Operators look into the wafer-washing tower of a dicing saw through an opening in its front door, which needs a pane that keeps moist air and fingers out. The opening is 320 mm wide and 253 mm high in 1.2 mm stainless sheet, and the pane goes on the inner side, where two upright bars stand 170 mm to either side of the opening's centre line. The door is hinged at the bottom and swings 90° down by hand until it lies level; the pane is wiped in a clean room at 20 to 25 °C, may meet traces of water and water-soluble resin, and is needed 60 times a year.

A flat pane behind the sheet is enough here, cut by laser from 3 mm dark tinted acrylic. Cutting needs no tooling, which suits 60 a year.

The pane measures 336 × 269 mm, so it laps the opening by 8 mm on every side. That band is where it is glued to the door, and it leaves the view free of screws and clips. The lap can't grow much at the sides: the bars leave 340 mm between them, and the pane clears each by 2 mm.

Fitted from inside, the pane is pressed against the sheet by its own weight when the door lies open, so the glue isn't pulled there. Acrylic also keeps the swinging door light: 336 × 269 × 3 mm comes to 0.32 kg, where glass of the same size would weigh 0.68 kg. The corners are left square, as the sheet hides them.

The part in build123d (millimetres):

```python
"""Door window."""

from build123d import *

WINDOWS = {"Tower side cover": (212, 358, 1022, 1240), "Left window cover": (345, 515, 1095, 1240), "Front door": (790, 1110, 1292, 1545)}
WINDOW_LAP, WINDOW_T = 8, 3


def block(x0, x1, y0, y1, z0, z1, mode=Mode.ADD, r=0):
    """A rectangular pad or pocket between two heights, with upright corners of radius r."""
    with BuildSketch(Plane.XY.offset(z0)) as outline:
        with Locations(((x0 + x1) / 2, (y0 + y1) / 2)):
            if r:
                RectangleRounded(abs(x1 - x0), abs(y1 - y0), r)
            else:
                Rectangle(abs(x1 - x0), abs(y1 - y0))
    extrude(outline.sketch, amount=z1 - z0, mode=mode)


def pad(opening, z0, z1, grow=0, mode=Mode.ADD, r=0, at=(0, 0)):
    """A rectangle of an opening's size."""
    w, h = (opening[1] - opening[0]) / 2 + grow, (opening[3] - opening[2]) / 2 + grow
    block(at[0] - w, at[0] + w, at[1] - h, at[1] + h, z0, z1, mode, r)


with BuildPart() as door_window:
    pad(WINDOWS["Front door"], 0, WINDOW_T, WINDOW_LAP)

result = door_window.part
```
